Each of a milling machine's three axes finds its zero when a sprung, gold-plated needle with a 1.3 mm plunger touches this stud, which closes a low-voltage circuit through the aluminium piece that carries it. The touching face must stand 1 mm above that piece. The stud's hole is reamed to 3 mm; it is 5.5 mm deep in two of the pieces and runs right through 5 mm in the third. After 1.5 mm more travel, a plastic stop of 9 mm diameter with a 2 mm bore, centred on the needle, runs against the stud with up to 480 N if the axis overruns. Dry indoor air, some glass-fibre dust; 300 a year.

The stud is both an electrical contact and an end stop, so it needs a clean face and a firm seat. I turn it from free-cutting C360 brass and plate it with 2 µm of nickel and then 1 µm of gold, to match the needle. Without the nickel, zinc and copper from the brass would creep through the gold and tarnish the face.

The head is 6 mm across and 1 mm high. Against the stop's 2 mm bore it offers 25 mm², so 480 N presses with 19 N/mm². Underneath, the ring round the shank has 21 mm² and passes 23 N/mm² into the aluminium. Both are low for these metals.

The shank is 5 mm long, which suits the blind holes and ends flush in the through hole. It is knurled to 3.03 mm and pressed in, so it holds without glue and makes contact with the metal round it. A 0.3 mm chamfer starts it in the hole. The head is faced in a second chucking, because the zero is measured from that face.

The part in build123d (millimetres):

```python
"""Contact stud. The shank is knurled."""

from build123d import *

STUD_D = 3
STUD_HEAD = 1
STUD_L = 5
PRESS = 0.03


def turned(*profile):
    """A round piece from its outline of (diameter, z)."""
    with BuildSketch(Plane.XZ) as half:
        Polygon(*((d / 2, z) for d, z in profile), align=None)
    revolve(half.sketch, Axis.Z)


d = STUD_D + PRESS
with BuildPart() as stud:
    turned((0, -STUD_L), (d - 0.6, -STUD_L), (d, 0.3 - STUD_L), (d, 0), (6, 0), (6, STUD_HEAD), (0, STUD_HEAD))

result = stud.part
```
